When a glazing robot carries a pane at its side, an arm is swung out, and this piece meets the finished floor if the machine leans. It turns on a 24.7 mm steel shaft, 61 mm long from a 42 mm shoulder to its end, where a 30 mm washer and an M10 button-head screw keep it on. The shaft's axis is 54 mm above the floor at the shoulder, and drops outward at 14 degrees. The load is up to 2.9 kN at a creep of 0.7 km/h; stowed, the axis lies 49 mm inside the machine's side. It must not mark the floor or need grease. The run is 300 a year.

It should hang just clear of the floor and roll without marking it. Acetal leaves no streaks, and can run dry on steel: 2.9 kN over 25 × 60 mm averages 1.9 MPa in the bore, with more near its outer end. At 0.7 km/h the bore slides at 0.07 m/s, which makes 0.13 MPa·m/s, a little over the usual 0.1 for plain acetal that runs dry without a break. The roller touches only when the machine leans, but heat and wear in the bore have to be tested. At 300 a year it is turned from bar; a mould would not pay.

The diameter follows from the sloping axis. A plain cylinder of 74 mm, 66 mm long, would touch with its outer edge first. Even a rim rounded to 10 mm fails there: under 2.9 kN its contact patch is only about 5 mm across, which means some 160 MPa where acetal yields at about 65, so the rim flattens and can dent the floor. The outer 20 mm are therefore tapered at 14 degrees, from 74 to 64 mm. The outer rim is rounded to 3 mm, and the inner one to 10. The taper lies along the floor, which brings the pressure down to about 55 MPa, and hangs about 6.5 mm clear. That still dents timber and vinyl, which give way at some 10 MPa. On such floors the whole machine must run on 18 mm plywood, which spreads the 2.9 kN over about 50 × 40 mm, or 1.5 MPa. Flattening under long side carries still has to be tested, and so has scuffing: the taper's ends differ in diameter, so each slips by some 6% as it rolls.

The bore is 25 mm and 60 mm long, which leaves 1 mm of end play on the shaft. A recess 36 mm wide and 6 mm deep takes the washer and part of the screw's head.

CAD program (CadQuery, mm):

```python
"""Roller."""

import cadquery as cq

ROLLER_D = 74
ROLLER_L = 66
TAPER_L, TAPER_D = 20, 64  # the outer end slopes at 14 degrees, as the axis does, and so lies along the floor
BIG_PIN = 25

result = (
    cq.Workplane("XZ")
    .polyline([
        (0, 0),
        (ROLLER_D / 2, 0),
        (ROLLER_D / 2, ROLLER_L - TAPER_L),
        (TAPER_D / 2, ROLLER_L),
        (0, ROLLER_L),
    ])
    .close()
    .revolve(360, (0, 0), (0, 1))
    .faces("<Z").edges().fillet(10)
    .faces(">Z").edges().fillet(3)
    .faces(">Z").workplane(origin=(0, 0, ROLLER_L))
    .cboreHole(BIG_PIN, 36, 6)
)
```
